In our benchtop chiller a coolant reservoir and the mains electronics share one steel deck. We need a barrier between them that keeps splashes and standing spills off the electronics.

Datum: deck top, cabinet centreline, rear face of the reservoir's foam jacket; y runs rearward.
- The deck has two M4 nuts beneath it at x ±70, y 33. Its upturned sides have inner faces at x ±117.6 and are 14.8 high.
- Reservoir straps and their feet reach y 18 at deck level, and y 1.2 higher up.
- The circuit board begins at y 41, 8.8 above the deck. The tallest unit on the deck behind is 30 high.
- The cover is 142.8 above the deck. A cable to the front panel must pass over the barrier and be tied to its rear at x -85, 56 up, on a mount for a 4.8 hole.

Only splashes load it. Sealant is allowed. 1,500 a year.

The barrier has to be tight at the deck and high enough for splashes, yet leave a way over it for the cable. I fold it from 1.21 mm galvanised steel, laser cut, with two bends.

It stands 70.6 mm high, more than twice the tallest unit on the deck behind, and leaves about 72 mm under the cover. The foot points rearward, so both screws sit on the dry side; its edge ends at y 40, just before the board. The top lip turns 12 mm towards the reservoir. It throws splashes back and stiffens the long free edge, and still clears the straps by almost 11 mm.

The width of 232.8 mm leaves 1.2 mm at each upturned side of the deck. That gap and the foot are bedded in sealant. Two 5 mm holes take the M4 screws, and one of 4.8 mm the cable mount.

CAD program (FreeCAD, mm):

```python
"""Splash wall.

The origin is on the bench, under the middle of the cabinet's front.
The brief's datum lies at (0, 287, 332).
"""

import FreeCAD as App
import Part
from FreeCAD import Vector

X, Y, Z = Vector(1, 0, 0), Vector(0, 1, 0), Vector(0, 0, 1)
SIDES = (-1, 1)
T = 1.21  # 18 gauge steel; bends with an inside radius of its thickness
INNER = 118.8  # half width of the chassis
LIP = 16
DECK = 332  # top of the deck
CLEAR = 5
WALL_Y, WALL_H = 311, 70
TIE_HOLE = 4.8

WALL_SEATS = [Vector(s * 70, WALL_Y + 9, DECK + T) for s in SIDES]
TIE = Vector(-85, WALL_Y + T / 2, 388)


def pierce(shape, point, way, d=CLEAR, reach=5):
    return shape.cut(Part.makeCylinder(d / 2, 2 * reach, point - way * reach, way))


def round_bends(shape, corners, radius):
    """Round the edges along X that pass through the (y, z) corners."""
    edges = [e for e in shape.Edges
             if any((e.CenterOfMass - Vector(0, y, z)).Length < 0.01 for y, z in corners)]
    return shape.makeFillet(radius, edges)


half_width = INNER - 2 * T
near, far = WALL_Y - T / 2, WALL_Y + T / 2
high = DECK + WALL_H + T / 2

outline = [(WALL_Y + LIP, DECK), (WALL_Y + LIP, DECK + T), (far, DECK + T), (far, high),
           (WALL_Y - 12, high), (WALL_Y - 12, high - T), (near, high - T), (near, DECK)]
points = [Vector(-half_width, y, z) for y, z in outline]
wall = Part.Face(Part.makePolygon(points + points[:1])).extrude(X * (2 * half_width))

# inside, then outside of the two bends
wall = round_bends(wall, [(far, DECK + T), (near, high - T)], T)
wall = round_bends(wall, [(near, DECK), (far, high)], 2 * T)

for seat in WALL_SEATS:
    wall = pierce(wall, seat, Z)
wall = pierce(wall, TIE, Y, TIE_HOLE)

result = wall
Part.show(result)
```
